- Needed: 100 a year, one per driverless vehicle.
- Job: holds the pull handle that frees the brakes of a dead vehicle, out beyond the edge of a steel deck, where a hand reaches it from below.
- Datum: the handle's upright axis, at the height of the deck's top.
- Deck: 15 mm thick; its edge runs 46 mm inward of the axis. Two M6 threads lie 71 mm inward, 40 mm apart.
- Handle guide: M16 thread, with a 24 mm hexagon below and a thin nut of the same size above.
- Body cover: its inner skin is 47 mm outward of the axis.
- Load: 50 N straight down in use; the control is rated for 500 N.
- Dry indoor air, under the cover.

The guide hangs 46 mm clear of the deck, so this is a short cantilever, and a flat plate on the deck will do. I size it for the control's full 500 N. At the deck's edge that makes 23 N m; on a section 64 mm wide and 4 mm thick it gives 135 MPa, against 235 for S235. The usual 50 N pull gives a tenth of that.

The plate is 103 mm long. It ends 20 mm beyond the axis, enough to seat the hexagon and nut all round and well short of the cover. At the other end the centres of the two 6.6 mm screw holes lie 12 mm from the edges.

The guide's hole is 16.5 mm. The blank is laser cut with 10 mm corners, needs no bend, and is tumbled and zinc plated.

The part in FreeCAD (millimetres):

```python
"""Release bracket."""

import FreeCAD as App
import Part
from FreeCAD import Vector

SIDES = (1, -1)
SCANNER_SCREWS = 40
SCANNER_FOOT = 71
BRACKET_T = 4
CLEAR = {3: 3.4, 4: 4.5, 5: 5.5, 6: 6.6, 8: 9, 10: 11, 12: 13.5}
RELEASE_D = 16


def upright_pair(pitch, x=0, y=0):
    """Two places, pitch apart along y."""
    return [(x, y + s * pitch / 2) for s in SIDES]


def discs(d, places):
    return [Part.makeCylinder(d / 2, BRACKET_T, Vector(x, y, 0)) for x, y in places]


width = SCANNER_SCREWS + 24
plate = Part.makeBox(SCANNER_FOOT + 32, width, BRACKET_T, Vector(-20, -width / 2, 0))
corners = [e for e in plate.Edges if e.BoundBox.ZLength > BRACKET_T / 2]
plate = plate.makeFillet(10, corners)

bracket = plate.cut(discs(RELEASE_D + 0.5, [(0, 0)]) + discs(CLEAR[6], upright_pair(SCANNER_SCREWS, SCANNER_FOOT)))

result = bracket
Part.show(result)
```
